This piece couples the output of a hollow gear to the next link of a robot arm. Heights count from the gear's output face, which is flush with the mouth of the link's bore.

- Gear: 44 mm centring bore, 3 mm deep; twelve M5 threads on a 57 mm circle from 0°; a 3 mm dowel on that circle at 15°, standing 3.5 mm out.
- Link: bore 100 H7 with a shoulder 12 mm down. Twelve countersunk M4 × 12 screws come in radially 6.5 mm down, from 15° in 30° steps, heads 55.3 mm from the axis. They should pull the joint tight.
- A 3 mm radial pin at 0°, 3 mm down, clocks the link.
- A cable tube, 17.04 mm across its end, is pressed in at the centre and turns with the output.
- 204 N·m peak, as twist or tilt.
- Yearly need: 1,500.

Everything here is concentric, so the flange is turned from bar and then drilled. At 204 N·m of tilt the worst M5 pulls 4 × 204 / (12 × 0.057) = 1.2 kN, and the radial M4 threads sit in the flange itself. That calls for strong 7075-T6.

A pilot of 43.97 mm, 2.5 mm high, centres it on the gear. The dowel therefore gets a radial slot and only clocks; two centring features would fight. The spigot is 99.93 mm across and 12 mm long, to sit on the link's shoulder.

A 76 mm recess leaves a 6 mm web and hides the M5 heads, which are 5 mm high. Round it stands a 12 mm thick ring, deep enough for the M4 threads. These lie 6.4 mm down, 0.1 mm nearer the face than the link's countersinks, so the cones draw the spigot onto its shoulder. The 17 mm hub grips the tube over about 8 mm.

The model, in CadQuery:

```python
"""Large output flange."""

from math import cos, radians, sin
import cadquery as cq

LEAD_IN = 0.5
SLIP, SEAM_PLAY = 0.03, 0.07  # a pilot (g6) and a spigot (f7) are so much under their H7 bores
CLOSE = 0.02  # play of a dowel
PIN_D = 3
PIN_IN = 4.5
PIN_ROW = 3
DRAW = 0.1
PITCH = {2: 0.4, 2.5: 0.45, 3: 0.5, 4: 0.7, 5: 0.8, 6: 1, 8: 1.25, 12: 1.75}
CLEARANCE = {2: 2.2, 2.5: 2.7, 3: 3.4, 4: 4.5, 5: 5.5, 6: 6.6, 8: 9}
HEAD_SUNK = 0.3  # seam screws lie so far under the band
PILOT_H = 2.5
PIN_FLOAT = 0.5

port_r = 57
spigot_d, spigot = 100, 12
seam_screw, seam_screws, seam_row = (4, 12), 12, 6.5
gear_screws = 12
output_pcd, output_screw, pilot_d = 57, (5, 12), 44
flange_web, flange_recess = 6, 76
tube_d = 18

band_r = port_r - 1.5  # seat of the seam band
seam_thread = seam_screw[1] + 1.5 * PITCH[seam_screw[0]]
tube_seat = tube_d - 1


def polar(r, angle, z=0):
    return r * cos(radians(angle)), r * sin(radians(angle)), z


def radial(r, angle, z):
    """A place on a cylinder, with z pointing outward."""
    return cq.Workplane(cq.Plane(origin=polar(r, angle, z), xDir=(0, 0, -1), normal=polar(1, angle)))


# About its seam: the spigot lies below z = 0, the pilot for the gear above.
r, pilot, hub = (spigot_d - SEAM_PLAY) / 2, (pilot_d - SLIP) / 2, tube_seat / 2
recess = flange_recess / 2
flange = (
    cq.Workplane("XZ")
    .polyline([
        (recess, -spigot + LEAD_IN), (recess + LEAD_IN, -spigot),
        (r - LEAD_IN, -spigot), (r, -spigot + LEAD_IN),
        (r, -LEAD_IN), (r - LEAD_IN, 0),
        (pilot, 0),
        (pilot, PILOT_H - LEAD_IN), (pilot - LEAD_IN, PILOT_H),
        (hub + 0.3, PILOT_H), (hub, PILOT_H - 0.3),
        (hub, -flange_web + 0.3), (hub + 0.3, -flange_web),
        (recess, -flange_web),
    ])
    .close()
    .revolve(360, (0, 0), (0, 1))
)

output_holes = (
    cq.Workplane("XY")
    .polarArray(output_pcd / 2, 0, 360, gear_screws)
    .circle(CLEARANCE[output_screw[0]] / 2)
    .extrude(-flange_web)
)
flange = flange.cut(output_holes)

# The pilot centres the flange, so the gear's dowel only clocks it, in a radial slot
pin_width = PIN_D + CLOSE
output_pin_slot = (
    cq.Workplane("XY")
    .transformed(rotate=(0, 0, 180 / gear_screws))
    .center(output_pcd / 2, 0)
    .slot2D(2 * PIN_FLOAT + pin_width, pin_width)
    .extrude(-(flange_web + 0.3))
)
flange = flange.cut(output_pin_slot)

for k in range(seam_screws):
    place = radial(band_r - HEAD_SUNK + DRAW, 360 * (k + 0.5) / seam_screws, -seam_row + DRAW)
    flange = flange.cut(place.circle(seam_screw[0] / 2).extrude(-seam_thread))

flange = flange.cut(radial(spigot_d / 2, 0, -PIN_ROW).circle(PIN_D / 2).extrude(-PIN_IN))

result = flange
```
